A robot's tool-rotation drive has an upright countershaft in two 608 bearings, 7 mm apart with one spacer between their inner rings and one between their outer rings, which needs a housing that can slide ±2 mm along the arm to tension a belt. From the shaft's axis and the tops of its four posts, M4 threads lie at x = -12 and 6, y = ±38.5. A 9 mm belt pulls with up to 235 N at z = 0.5 on a pinion that turns up to z = 7.5, and a second pulls with 66 N at z = -15.5. The first belt's runs leave toward -x and spread to y = ±16.5 at x = -25. Another belt runs past each side at y = ±26, from z = 10 to 22. Two screw bosses of Ø13 stand at x = -32.7, y = ±41, and rise to z = 26. On top sits a brake of Ø48 with a 20 mm bore and three M3 screws on Ø42. It is for indoor use, 1,000 a year.

Both bearings must share one axis, so one bore takes them. I mill the bridge from 6061 bar in two set-ups; the bearing bore and the face for the brake are cut in the same one.

The feet are wings 8 thick with slots of 4.5 mm width and ±2 of travel. Their corners toward -x are cut off by 8, which clears the screw bosses by 0.9 at the end of the travel. Between the wings a tower 44 wide rises to 32, which passes between the belt's runs at ±26 with 4 to spare on each side. A channel 36 wide and 8.5 high runs along the underside and clears the pinion by 1.

The Ø22 bore is 21 deep, exactly two bearings and their gap. It ends on a shoulder with an 18 mm hole. At the top the bearings are flush, and the brake's 20 mm bore overlaps the upper outer ring, which holds the lower one through the spacer, so it keeps them in and no retaining ring is needed.

CAD program (build123d, mm):

```python
"""Counter bridge."""

import math
from build123d import *

def sin(angle):
    return math.sin(math.radians(angle))


def cos(angle):
    return math.cos(math.radians(angle))


def tan(angle):
    return math.tan(math.radians(angle))


def bolt_circle(count, diameter, start=0, x=0):
    return [(x + diameter / 2 * cos(start + k * 360 / count), diameter / 2 * sin(start + k * 360 / count)) for k in range(count)]


def both_sides(*spots):
    return [(x, side * y) for x, y in spots for side in (1, -1)]


LEAD_IN = 0.5
PITCH = {3: 0.5, 4: 0.7, 5: 0.8, 10: 1.5, 12: 1.75, 32: 1.5}
CLEARANCE = {3: 3.4, 4: 4.5, 5: 5.5, 8: 9}
THREAD_DEPTH = {3: 7, 4: 9.5, 5: 9.5, 12: 23}
DRILL_POINT = 140
BEARING_608, BEARING_GAP, BEARING_Z = (8, 22, 7), 7, 265
POST_Y = 41
SLOT_TRAVEL = 4
LOW_POST_TOP, ROLL_POST_Y, COUNTER_POST_Y = 254, 36, 38.5  # LOW_POST_TOP and BEARING_Z are heights above the robot's table; the bridge itself starts at z = 0 on its posts
COUNTER_SLOTS, ROLL_SLOTS, LIFT_SLOTS = (both_sides(*((x, y) for x in pair)) for pair, y in (((-12, 6), COUNTER_POST_Y), ((-13, 13), ROLL_POST_Y), ((-6, 14), POST_Y)))
BRIDGE, BRIDGE_WING, BRIDGE_CORNER, BRIDGE_TOWER, BRIDGE_CHANNEL = (-25, 15, 44.5), 8, 8, 44, (36, 8.5)  # front, rear, half width | the channel's width and height
BRAKE_D = 48
BRAKE_CIRCLE = 42
BRAKE_SCREWS = bolt_circle(3, BRAKE_CIRCLE, 60)
UP = (Align.CENTER, Align.CENTER, Align.MIN)
DOWN = (Align.CENTER, Align.CENTER, Align.MAX)
CUT = Mode.SUBTRACT


def chamfered(corners):
    """Corners (diameter, z) or (diameter, z, chamfer) as points (radius, z)."""
    points = []
    for k, corner in enumerate(corners):
        here = Vector(corner[0] / 2, corner[1])
        if len(corner) == 2:
            points.append(here)
        else:
            points += [here + (Vector(c[0] / 2, c[1]) - here).normalized() * corner[2] for c in (corners[k - 1], corners[(k + 1) % len(corners)])]
    return [(round(p.X, 4), round(p.Y, 4)) for p in points]


def half_section(corners):
    with BuildSketch(Plane.XZ, mode=Mode.PRIVATE) as section:
        with BuildLine():
            Polyline(*chamfered(corners), close=True)
        make_face()
    return section.sketch


def turned(corners):
    with BuildPart(mode=Mode.PRIVATE) as body:
        revolve(half_section(corners), Axis.Z)
    return body.part


def core_size(d):
    return round(d - PITCH[d], 1)


def drill_depth(d, depth):
    """How deep the full diameter of the tap drill goes under a thread of that depth."""
    return depth + 2 * PITCH[d]


def tapped(d, depth=None):
    """A blind tapped hole from z = 0 downward."""
    depth, core = depth or THREAD_DEPTH[d], core_size(d)
    full = drill_depth(d, depth)
    return turned([(0, 0), (d, 0), (d, -depth), (core, -depth), (core, -full), (0, -full - core / 2 / tan(DRILL_POINT / 2))])


def seat(d, depth):
    """A bored seat from z = 0 downward, with its lead-in."""
    return turned([(0, 0), (d + 2 * LEAD_IN, 0), (d, -LEAD_IN), (d, -depth), (0, -depth)])


def on(z, spots, turn=Rot()):
    return [Pos(x, y, z) * turn for x, y in spots]


BEARING_STACK = 2 * BEARING_608[2] + BEARING_GAP
BRIDGE_HIGH, BRIDGE_HOLE = BEARING_Z + BEARING_STACK - LOW_POST_TOP, 18


def bridge_outline(grow=0):
    front, rear, half = BRIDGE
    with BuildSketch(mode=Mode.PRIVATE) as outline:
        with Locations(((front + rear) / 2, 0)):
            Rectangle(rear - front + 2 * grow, 2 * (half + grow))
        chamfer(outline.vertices().group_by(Axis.X)[0], BRIDGE_CORNER)
        fillet(outline.vertices(), 3)
    return outline.sketch


with BuildPart() as bridge:
    with BuildSketch():
        add(bridge_outline())
        with Locations(*COUNTER_SLOTS):
            SlotCenterToCenter(SLOT_TRAVEL, CLEARANCE[4], mode=CUT)
    extrude(amount=BRIDGE_WING)
    with BuildSketch():
        add(bridge_outline())
        Rectangle(2 * BRAKE_D, BRIDGE_TOWER, mode=Mode.INTERSECT)
    extrude(amount=BRIDGE_HIGH)
    Box(2 * BRAKE_D, *BRIDGE_CHANNEL, align=UP, mode=CUT)
    with Locations((0, 0, BRIDGE_HIGH)):
        add(seat(BEARING_608[1], BEARING_STACK), mode=CUT)
        Cylinder(BRIDGE_HOLE / 2, BRIDGE_HIGH, align=DOWN, mode=CUT)
    with Locations(*on(BRIDGE_HIGH, BRAKE_SCREWS)):
        add(tapped(3), mode=CUT)

result = bridge.part
```
